The fixed body of a padlockable door handle bears the grip and keeps splash out. Datum: the door hole's centre and the door's outer face. Two 4.2 mm screws come through the door and a 1.5 mm plate on it, 18 mm left and right, up to 11.5 high. Two 3 mm screws hold its seats 16 left and right, 14 below, 3 high. A foam ring, 66 by 58 mm, squeezes to 1 mm. The grip's 16 mm hub turns 90° clockwise from OFF, its retaining ring 7.8 high. In OFF only, a 4 mm plunger enters 20 below and presses a 4.3 mm pin, whose 6.5 mm head a ramp thrusts down. The hollow grip begins 16.2 high, its 7.6 mm plunger boss 16.5. Two 4 mm springs push upward, 13 below, 7 left and right, 5.2 high. Loads: 4.5 N m, also with the door open; 200 N pull. 30,000 a year.

Many bosses on one shell suit injection moulding. PA6-GF30 is stiff, insulates and holds screw threads. The shell is 66 mm across like the foam ring, with walls of about 2.5 mm, and is cored from behind.

The hub turns in a 16.35 mm bore, 8.1 mm long, and its ring bears on the bore's end. The two door screws bite 10 mm deep in 9 mm bosses and share the 200 N pull, 100 N each. Smaller bosses take the plate's screws.

There is one 4.5 mm socket for the plunger, at OFF, so the handle locks nowhere else. A pad below the pin's head takes the ramp's thrust, so the pin cannot tilt and jam. Ribs seat the two springs.

With the door open nothing else stops the grip, so two 4.5 mm studs meet its boss about 4° beyond OFF and ON. The hand presses 4,500 / 20 = 225 N on a stud, and 225 x 1.75 / 8.8 = 45 MPa at its root.

The model, in CadQuery:

```python
"""Handle base. Z runs forward from its back rim, 1 mm in front of the door's outer face, so heights here are 1 mm less than in the brief."""

import math

import cadquery as cq

DRAFT = 0.6
CORNER_R = 1.2
THROW = 90
BASE_D = 66
BASE_H = 15
HUB_D = 16
PLUNGER_Y = -20
CIRCLIP_Z = 5.8
DOOR_SCREW_X = 18
CATCH_T = 1.5
DOOR_GAP = 1
PUSH_Z = 7.5
LATCH_SPRING, CATCH_SCREWS, CATCH_BOSS = (7, -13, 4.2), [(16, -14), (-16, -14)], 2
LOCK_SPRING_L = 11
SIDES = (1, -1)


def pad(x0, x1, y0, y1, z0, z1):
    """A rectangular pad from z0 that narrows toward z1 by its draft."""
    plane = cq.Plane(
        origin=((x0 + x1) / 2, (y0 + y1) / 2, z0), xDir=(1, 0, 0), normal=(0, 0, z1 - z0)
    )
    return cq.Workplane(plane).rect(x1 - x0, y1 - y0).extrude(abs(z1 - z0), taper=DRAFT)


def post(d, z0, z1, points=((0, 0),), taper=DRAFT):
    """A round pad or pocket at each point."""
    height = abs(z1 - z0)
    cone = cq.Solid.makeCone(
        d / 2,
        d / 2 - height * math.tan(math.radians(taper)),
        height,
        cq.Vector(0, 0, z0),
        cq.Vector(0, 0, z1 - z0),
    )
    return cq.Workplane("XY").pushPoints(points).eachpoint(lambda loc: cone.moved(loc))


base = post(BASE_D, 0, BASE_H, taper=5).edges(">Z").fillet(2.5)
room = post(BASE_D - 5, 0, BASE_H - 2.4, taper=5).edges(">Z").fillet(CORNER_R)
base = (
    base.cut(room)
    .union(post(HUB_D + 5, BASE_H - 1, CIRCLIP_Z + 1.1))
    .cut(post(HUB_D + 0.35, BASE_H, CIRCLIP_Z))
)

door_screws = [(s * DOOR_SCREW_X, 0) for s in SIDES]
base = base.union(post(9, BASE_H - 1, CATCH_T - DOOR_GAP, door_screws)).cut(
    post(3.5, CATCH_T - DOOR_GAP, BASE_H - 2.4, door_screws)
)

plunger = [(0, PLUNGER_Y)]
base = (
    base.union(post(8.5, BASE_H - 1, PUSH_Z, plunger))  # the plunger's only socket, at OFF; the sealed push pin closes it
    .cut(cq.Workplane("XY", origin=(0, PLUNGER_Y, PUSH_Z)).circle(4.5 / 2).extrude(BASE_H - PUSH_Z))
    .cut(post(5.1, PUSH_Z, PUSH_Z + 0.7, plunger, taper=30))
    .union(pad(-2.5, 2.5, PLUNGER_Y - 5.2, PLUNGER_Y - 3.25, BASE_H - 1, 3))  # backs the pin's head against the ramp's thrust, so that it cannot cock
)

base = base.union(post(6.5, BASE_H - 1, CATCH_BOSS, CATCH_SCREWS)).cut(
    post(2.5, CATCH_BOSS, BASE_H - 2.4, CATCH_SCREWS)
)

x, y, z = LATCH_SPRING
for s in SIDES:  # seats and roofs of the two 4 mm springs
    base = base.union(
        pad(s * x - 0.8, s * x + 0.8, y - LOCK_SPRING_L + 0.5, y + 1, BASE_H - 1, z + 2.2)
    ).union(pad(s * x - 2, s * x + 2, y - 0.1, y + 2.3, BASE_H - 1, z - 1.9))

stops = [
    (-PLUNGER_Y * math.sin(math.radians(a)), PLUNGER_Y * math.cos(math.radians(a)))
    for a in (21, -21 - THROW)
]
base = base.union(post(4.5, BASE_H - 1, BASE_H + 3, stops))  # the plunger's well meets these just beyond OFF and ON

result = base
```
